- The fixed half of a folding joint in a drone's arm.
- Datum: the split plane and the arm's axis; "behind" means toward the body.
- Behind: a tube of 40 mm outside diameter, ending 11 mm from the split, with a level M4 cross bolt, square to the hinge pin, 39 mm from the split.
- Ahead: the moving half, with a 10 mm wide tongue on an upright 5 x 24 mm spring pin, 16 mm to one side of the axis. It swings 110° toward that side and must stop there.
- A hand nut of 7075 pulls the halves together. Its M50 x 1.5 inside thread lies 11 to 22 mm behind the split when tight; from 8 mm behind the split onward its bore is 47 mm.
- A 12 mm cable loom passes through and bends with the joint.
- Load: 69 N m of upward bending at the split.
- 1,200 a year, outdoors.

Almost everything here is round about one axis, so I turn it from 7075 bar and mill the hinge, the cable opening and the cross bolt's seats. 7075 gives thin sections and a thread that hands will use daily a good margin. Bare, it would pit outdoors and gall on the nut, which is of the same alloy, so the part is hard-anodised, 25 µm thick, to the sizes given here, and the thread is greased.

The tube is bonded in a 40.2 mm socket, 40 mm deep, behind a 10 mm end wall. Outside, the thread runs from 12 to 21 mm behind the split with a relief after it. Ahead of the thread, a 46.92 mm pilot fits the nut's bore with 0.08 mm play, so the nut also steadies the joint against the 69 N m.

The fork has a 10.2 mm slot for the tongue, between cheeks about 7 mm thick. The slot ends blind toward the arm's axis, in corners drawn square, so it is milled from the hinge side with a cutter of 4 mm at most: the rounds that this leaves lie along its floor, clear of the tongue. Milled from ahead, it would keep rounds on which the tongue's root would catch. A bevel beside the knuckle meets the other half at 110°. The cable way is 37 mm wide, cut off flat 11 mm short of the pin's axis, and its corners there are rounded. Flats under the cross bolt give its head and nut a square seat.

The loom is drawn across the cable way each time the joint folds, and sharp edges would wear through to the leads. So both rims of the way have a 1 mm round. The cheeks' edges stay sharp, and the loom must not reach them: the bar of end wall between the way and the fork holds it off. Drawn tight at 110°, the loom passes 5.9 mm from the pin's axis, and the knuckle's radius is 5 mm, which leaves 0.9 mm. That holds only if the moving half has the same way, 11 mm off the pin's axis and with 1 mm rounds on both rims; I have asked its designer for this.

CAD program (OpenSCAD, mm):

```openscad
// Fold root. The inner half: the fork, and the thread on which the sleeve (the hand nut) screws.
//
// z = 0 at the split, with the tube toward -z; the upright pin lies along x, on the +y side.

$fn = 192;
EPS = 0.01;

TUBE_D = 40;
BOND = 0.2;  // glue line, on the diameter
KEY_HOLE = 4.1;  // for the M4 cross bolt; a close fit, so that the arm cannot twist
FOLD_ANGLE = 110;
PIN_Y = 16;
PIN_D = 5;
PIN_L = 24;
PIN_PRESS = 0.02;
KNUCKLE_R = 5;
KNUCKLE_FILLET = 3.1;
KNUCKLE_ROOM = 7.7;
TONGUE_W = 10;
TONGUE_PLAY = 0.2;
// the end wall and the cables' way through it
FOLD_WALL = 10;
FOLD_WAY_D = 37;
FOLD_WAY_ROUND = 4;
FOLD_WAY_OFF = 11;  // from the pin's axis to the way's flat side, which holds the loom off the cheeks
FOLD_WAY_RIM = 1;  // the round on the way's rims
SLEEVE_BORE = 47;
SLEEVE_PLAY = 0.08;
SLEEVE_THREAD = 50;
PILOT_D = SLEEVE_BORE - SLEEVE_PLAY;
ROOT_L = 50;
ROOT_D = 45;
ROOT_BOLT = 39;
COLLAR_D = 51;
COLLAR_FROM = 24;
COLLAR_TO = 28;
THREAD_FROM = 12;
THREAD_TO = 21;
RELIEF_D = 47.5;
HEAD_L = 85;
SPOT_D = 10;  // flats under the cross bolts
SPOT_Z = 21.4;
CHAMFER = 0.5;
THREAD_CHAMFER = 1;

SOCKET_R = (TUBE_D + BOND) / 2;

// Half the section of the round piece, as (radius, z).
ROOT_PROFILE = [
    [0, KNUCKLE_R + EPS],
    [0, -FOLD_WALL],
    [SOCKET_R, -FOLD_WALL],
    [SOCKET_R, -ROOT_L + CHAMFER],
    [SOCKET_R + CHAMFER, -ROOT_L],
    [ROOT_D / 2 - CHAMFER, -ROOT_L],
    [ROOT_D / 2, -ROOT_L + CHAMFER],
    [ROOT_D / 2, -COLLAR_TO],
    [COLLAR_D / 2 - CHAMFER, -COLLAR_TO],
    [COLLAR_D / 2, -COLLAR_TO + CHAMFER],
    [COLLAR_D / 2, -COLLAR_FROM],
    [RELIEF_D / 2, -COLLAR_FROM],
    [RELIEF_D / 2, -THREAD_TO],
    [SLEEVE_THREAD / 2, -THREAD_TO],
    [SLEEVE_THREAD / 2, -THREAD_FROM - THREAD_CHAMFER],
    [SLEEVE_THREAD / 2 - THREAD_CHAMFER, -THREAD_FROM],
    [PILOT_D / 2, -THREAD_FROM],
    [PILOT_D / 2, KNUCKLE_R + EPS]
];

// A fold half seen along its pin, as (y, z): the butt face, the knuckle, and the bevel on which the folded arm stops.
module knuckle_outline() {
    far = HEAD_L + 10;
    offset(r = -KNUCKLE_FILLET) offset(delta = KNUCKLE_FILLET) {
        polygon([
            [-far, 0], [-far, -far],
            [PIN_Y + far / tan(FOLD_ANGLE / 2), -far], [PIN_Y, 0]
        ]);
        translate([PIN_Y, 0]) circle(KNUCKLE_R);
    }
}

function arc(c, r, from, to, steps, first = 0, last = 0) =
    [for (k = [first : steps - last])
        let (a = from + (to - from) * k / steps)
        c + r * [cos(a), sin(a)]];

// A circle with a flat side toward the pin and rounded corners, grown by the given amount.
function cable_way_outline(grow) =
    let (
        y = PIN_Y - FOLD_WAY_OFF - FOLD_WAY_ROUND,
        reach = FOLD_WAY_D / 2 - FOLD_WAY_ROUND,
        x = sqrt(reach * reach - y * y),
        a = atan2(y, x),
        r = FOLD_WAY_ROUND + grow
    )
    concat(
        arc([x, y], r, a, 90, 24),
        arc([-x, y], r, 90, 180 - a, 24),
        arc([0, 0], FOLD_WAY_D / 2 + grow, 180 - a, 360 + a, 100, 1, 1)
    );

// The cables' way through the end wall, flared by the rounds on its rims.
module cable_way() {
    r = FOLD_WAY_RIM;
    levels = concat(  // (z, growth)
        [[-FOLD_WALL - EPS, r]],
        [for (a = [0 : 7.5 : 90]) [-FOLD_WALL + r - r * cos(a), r - r * sin(a)]],
        [for (a = [90 : -7.5 : 0]) [-r + r * cos(a), r - r * sin(a)]],
        [[EPS, r]]
    );
    n = len(cable_way_outline(0));
    top = (len(levels) - 1) * n;
    polyhedron(
        points = [for (l = levels) for (p = cable_way_outline(l[1])) [p[0], p[1], l[0]]],
        faces = concat(
            [[for (i = [0 : n - 1]) i]],
            [for (k = [0 : len(levels) - 2]) for (i = [0 : n - 1])
                let (j = (i + 1) % n)
                [k * n + i, (k + 1) * n + i, (k + 1) * n + j, k * n + j]],
            [[for (i = [n - 1 : -1 : 0]) top + i]]
        )
    );
}

// The corners and the rims of the cables' way are rounded.
module fold_half(profile, knuckle_w, bolt) {
    difference() {
        intersection() {
            rotate_extrude() polygon(profile);
            rotate([90, 0, 90])
                linear_extrude(2 * COLLAR_D, center = true) knuckle_outline();
        }
        cable_way();

        translate([0, PIN_Y, 0]) {
            for (side = [1, -1])
                rotate([0, side * 90, 0])
                    translate([0, 0, knuckle_w / 2])
                        cylinder(r = KNUCKLE_ROOM, h = COLLAR_D - knuckle_w / 2);
            rotate([0, 90, 0])
                cylinder(d = PIN_D - PIN_PRESS, h = 2 * COLLAR_D, center = true);
        }

        translate([0, 0, -bolt]) {
            for (side = [1, -1])
                rotate([-side * 90, 0, 0])
                    translate([0, 0, SPOT_Z])
                        cylinder(d = SPOT_D, h = COLLAR_D - SPOT_Z);
            rotate([90, 0, 0])
                cylinder(d = KEY_HOLE, h = 2 * COLLAR_D, center = true);
        }
    }
}

difference() {
    fold_half(ROOT_PROFILE, PIN_L, ROOT_BOLT);
    translate([0, PIN_Y, 0])
        cube([TONGUE_W + TONGUE_PLAY, 2 * KNUCKLE_ROOM, 2 * KNUCKLE_ROOM], center = true);  // ends short of the cables' way
}
```
